Both bearing housings of a motor need an outer cap that carries a 45 x 62 x 8 shaft seal, keeps out dust and water jets, and leaves room for grease between bearing and seal. Each housing ends in a flat face with an 85 mm bore and three M6 bolt places on a 100 mm circle; the shaft's 44.9 mm seal track reaches 31 mm outward from that face, and at one end a fan turns 33 mm from it. At that end the cap also backs a wave washer, 74 mm inside and 84.4 mm outside, which pushes with 250 N from 5 mm inside the bore; 12,000 caps are needed a year, all alike.

One cap serves both ends, so it has to meet the tighter limits of the fan end. It is sand cast in grey iron with 1.5 degrees of draft on the plate's rim, then turned and drilled.

A spigot of 84.94 mm centres the seal in the 85 mm bore. It is 5 mm long, so its end face is also the seat for the wave washer. Its 76 mm opening leaves a ring about 4 mm wide for the washer to press on.

The nose stands 29 mm from the housing face, which leaves 4 mm to the fan. Its outer end is bored 62 mm, 8.5 mm deep, so the 8 mm seal sits 0.5 mm below the rim against a 3 mm ledge. Behind the ledge the bore widens toward the bearing and holds grease.

The bolts stand on the rim of a 100 mm plate, 9 mm thick. Three ears of 8 mm radius surround them, so the plate needn't be larger all round.

The part in CadQuery (millimetres):

```python
"""Outer cap."""

import math

import cadquery as cq

DRAFT = 1.5
BEARINGS = {6309: (50, 25, 31.3, 8.7), 6209: (42.5, 19, 28.9, 6)}  # outer radius, width, radii of inner ring and balls
BEARING_R = BEARINGS[6209][0]
SEAL_R = 31
SEAL_W = 8
CAP_R = 50
CAP_T = 9
CAP_EAR_R = 8
CAP_EAR_FILLET = 4
NOSE_R = 35.5
NOSE_H = 29
SEAL_FLOOR = SEAL_W + 0.5 - NOSE_H
CAP_PLAY = 0.03
CAP_SPIGOT_H = 5
CAP_ROOM_R = 38
CLEARANCE = {5: 5.5, 6: 6.6, 10: 11}


def polar(radius, angle):
    return cq.Vector(radius * math.cos(math.radians(angle)), radius * math.sin(math.radians(angle)))


def revolved(*corners):
    """A solid of revolution about z from corners (r, z)."""
    return cq.Workplane("XZ").polyline(corners).close().revolve(360, (0, 0, 0), (0, 1, 0))


def cap_flange(r, thickness):
    """The three-eared plate of a bearing cap, below its seat at z = 0."""
    # the fillet centres lie at this angle on either side of an ear
    fillet_r = r + CAP_EAR_FILLET
    reach = CAP_EAR_R + CAP_EAR_FILLET
    side = math.degrees(math.acos((r**2 + fillet_r**2 - reach**2) / (2 * r * fillet_r)))

    start = polar(r, side - 90)
    shape = cq.Workplane("XY").moveTo(start.x, start.y)
    for ear in (30, 150, 270):
        centre = polar(r, ear)
        ear_start, ear_end = [
            centre + (polar(fillet_r, angle) - centre) * (CAP_EAR_R / reach)
            for angle in (ear - side, ear + side)
        ]
        shape = (
            shape.threePointArc(polar(r, ear - 60), polar(r, ear - side))
            .tangentArcPoint(ear_start, relative=False)
            .threePointArc(polar(r + CAP_EAR_R, ear), ear_end)
            .tangentArcPoint(polar(r, ear + side), relative=False)
        )
    return shape.close().extrude(-thickness, taper=DRAFT)


def cap_spigot(r):
    return cq.Workplane("XY").circle(r).extrude(CAP_SPIGOT_H).faces(">Z").edges().chamfer(0.5)


OUTER_CAP = (CAP_R, BEARING_R - CAP_PLAY, CAP_T, NOSE_H,
             [(CAP_ROOM_R, CAP_SPIGOT_H), (CAP_ROOM_R, -1), (SEAL_R + 1, -7), (SEAL_R - 3, -14), (SEAL_R - 3, SEAL_FLOOR), (SEAL_R, SEAL_FLOOR), (SEAL_R, 1 - NOSE_H), (SEAL_R + 0.3, -NOSE_H)])


def cap_nose(thickness, height):
    return revolved((0, 1 - thickness), (NOSE_R + 3.5, 1 - thickness), (NOSE_R + 3.5, -thickness), (NOSE_R, -height), (0, -height))


def bearing_cap(r, spigot_r, thickness, height, bore, hole):
    return (
        cap_flange(r, thickness)
        .union(cap_nose(thickness, height))
        # root and rim of the nose
        .edges(cq.selectors.NearestToPointSelector((0, 0, -thickness))).fillet(4)
        .faces("<Z").edges().fillet(1.5)
        .union(cap_spigot(spigot_r))
        .cut(revolved((0, CAP_SPIGOT_H), *bore, (0, -height)))
        .copyWorkplane(cq.Workplane("XY"))
        .polarArray(r, 30, 360, 3)
        .circle(hole / 2)
        .cutBlind(-thickness)
    )


result = bearing_cap(*OUTER_CAP, CLEARANCE[6])
```
